- Rear support of a 3.5 kg controller on a machine's bridge; a bracket already holds it from below. It must keep the controller from shaking at the motor's 23 Hz.
- Datum: bridge top; x from the controller's middle, y backward from the bridge's centreline.
- Bridge: two M6 bolts at x ±32, y 16. Between them, at y 11, leads go down through a grommet 26 mm across.
- The front bracket's riser stands ahead of y −6; its seat reaches back to y 38, at least 46 mm up.
- Controller's back: a heat sink whose rear face leans back 20° from upright. Its middle is at y 86, 151 mm up.
- Fins stand out from that face: 82 mm wide in all, 140 mm long and 22 mm deep.
- Four M4 screws, 100 mm apart across and 64 mm along the slope, pass through the stay and the sink.
- Splashes; folded neighbours with errors of about 1 mm.
- 300 a year.

The stay has to reach from the bridge to a sloping face with fins in the way. I make it a fork from 3 mm stainless sheet, open at the top. Its prongs lie on the heat sink beside the fins, in an 85 mm gap that leaves 1.5 mm on each side.

The sheet slopes at the sink's own 20°, and its foot is bent forward to the two bolts. An arch 32 mm wide runs up from the foot and clears the grommet and its leads.

Flat sheet would be springy. Both edges are folded back to a depth of 20 mm, which makes the solid part below the fork over 30 times stiffer than a flat strip. Whether this keeps the controller clear of 23 Hz is to be tested.

All six screw holes are slots with 2 mm of travel along the slope or the foot, since two folded supports never agree exactly. Laser and press brake make the piece, which is then tumbled and passivated.

CAD program (CadQuery, mm):

```python
"""Stay."""

from math import cos, radians, tan
import cadquery as cq

CLEAR = {3: 3.4, 4: 4.5, 6: 6.6, 8: 9, 10: 11}  # clearance holes
PLATE_T, PLATE_BEND = 3, 4  # plate of all brackets, and its inside bend radius
DRUM_H = 780
DRUM_Z = 265
TOP_Z = DRUM_Z + DRUM_H
LID_T = 5
DECK_Z = TOP_Z + LID_T
CONTROL_AT, CONTROL_TILT = (398, -17, 1226), 20
COVER_T = 8
CASE_H = 92
CASE_BACK = -COVER_T - CASE_H
INVERTER_Y = 12
INVERTER_HOLES = (100, 64)
SINK_L = 140
SINK_T = 5
FIN_T = 2
FIN_PITCH = 10
FINS = 9
BRACKET_BOLTS = 64
STAY_W, STAY_TOE, STAY_BOLT_Y, STAY_EAR, STAY_PLAY, STAY_CORNER = 118, 5, 16, 10, 2, 3
STAY_FLANGE, STAY_FLANGE_L = 20, 195  # its edges are folded back, for stiffness
STAY_FORK, STAY_ARCH = ((FINS - 1) * FIN_PITCH + FIN_T + 3, SINK_L + 6), (32, 16)  # openings for the fins and over the grommet
CONTROL = cq.Location(CONTROL_AT, (90 - CONTROL_TILT, 0, 0))

BACK = CONTROL * cq.Location((0, 0, CASE_BACK))
COLD_PLATE = BACK * cq.Location((0, INVERTER_Y, 0))
STAY_FACE = COLD_PLATE * cq.Location((0, 0, -SINK_T - PLATE_T))

face = cq.Location((-CONTROL_AT[0], 0, -DECK_Z)) * STAY_FACE
top_y = INVERTER_HOLES[1] / 2 + STAY_EAR  # upper end of the stay, from the heat sink's middle


def stay_strip():
    """Foot, then up along the heat sink's base."""
    _, back_y, back_z = (face * cq.Location((0, top_y, 0))).toTuple()[0]
    _, front_y, front_z = (face * cq.Location((0, top_y, PLATE_T))).toTuple()[0]
    lean = tan(radians(CONTROL_TILT))
    outer = (back_y - back_z * lean, 0)
    inner = (front_y - (front_z - PLATE_T) * lean, PLATE_T)
    return (
        cq.Workplane("YZ")
        .polyline([(STAY_TOE, 0), outer, (back_y, back_z), (front_y, front_z), inner, (STAY_TOE, PLATE_T)])
        .close()
        .extrude(STAY_W / 2, both=True)
        .edges(cq.selectors.NearestToPointSelector((0, *outer)))
        .fillet(PLATE_BEND + PLATE_T)
        .edges(cq.selectors.NearestToPointSelector((0, *inner)))
        .fillet(PLATE_BEND)
    )


def stay_channel():
    """Web and folded edges, about the heat sink's middle."""
    inside = STAY_W + 2 * PLATE_BEND
    edge = PLATE_T - STAY_FLANGE
    profile = cq.Workplane("XZ", origin=(0, top_y, 0))
    outer = (
        profile.center(0, (PLATE_T + edge) / 2)
        .rect(inside + 2 * PLATE_T, STAY_FLANGE)
        .extrude(STAY_FLANGE_L)
        .edges("|Y and >Z")
        .fillet(PLATE_BEND + PLATE_T)
    )
    inner = (
        cq.Workplane("XZ", origin=(0, top_y, 0))
        .center(0, edge / 2)
        .rect(inside, -edge)
        .extrude(STAY_FLANGE_L)
        .edges("|Y and >Z")
        .fillet(PLATE_BEND)
    )
    return outer.cut(inner)


def stay_openings():
    """About the heat sink's middle: the fork, the slots for its screws, and the arch, which runs on through the foot."""
    top_z = (face * cq.Location((0, top_y, PLATE_T / 2))).toTuple()[0][2]
    heel_y = top_y - (top_z - PLATE_T / 2) / cos(radians(CONTROL_TILT))
    fork = cq.Workplane("XY").box(*STAY_FORK, STAY_W).edges("|Z").fillet(STAY_CORNER)
    slots = (
        cq.Workplane("XY")
        .rarray(*INVERTER_HOLES, 2, 2)
        .slot2D(STAY_PLAY + CLEAR[4], CLEAR[4], 90)
        .extrude(STAY_W / 2, both=True)
    )
    arch = (
        cq.Workplane("XY")
        .box(STAY_ARCH[0], 4 * STAY_ARCH[1], STAY_W)
        .edges("|Z")
        .fillet(STAY_CORNER)
        .translate((0, heel_y - STAY_ARCH[1], 0))
    )
    return fork.union(slots).union(arch)


channel = cq.Workplane(obj=stay_channel().val().moved(face))
openings = cq.Workplane(obj=stay_openings().val().moved(face))
bolt_slots = (
    cq.Workplane("XY")
    .pushPoints([(-BRACKET_BOLTS / 2, STAY_BOLT_Y), (BRACKET_BOLTS / 2, STAY_BOLT_Y)])
    .slot2D(STAY_PLAY + CLEAR[6], CLEAR[6], 90)
    .extrude(PLATE_T)
)

result = stay_strip().union(channel).cut(openings).cut(bolt_slots)
```
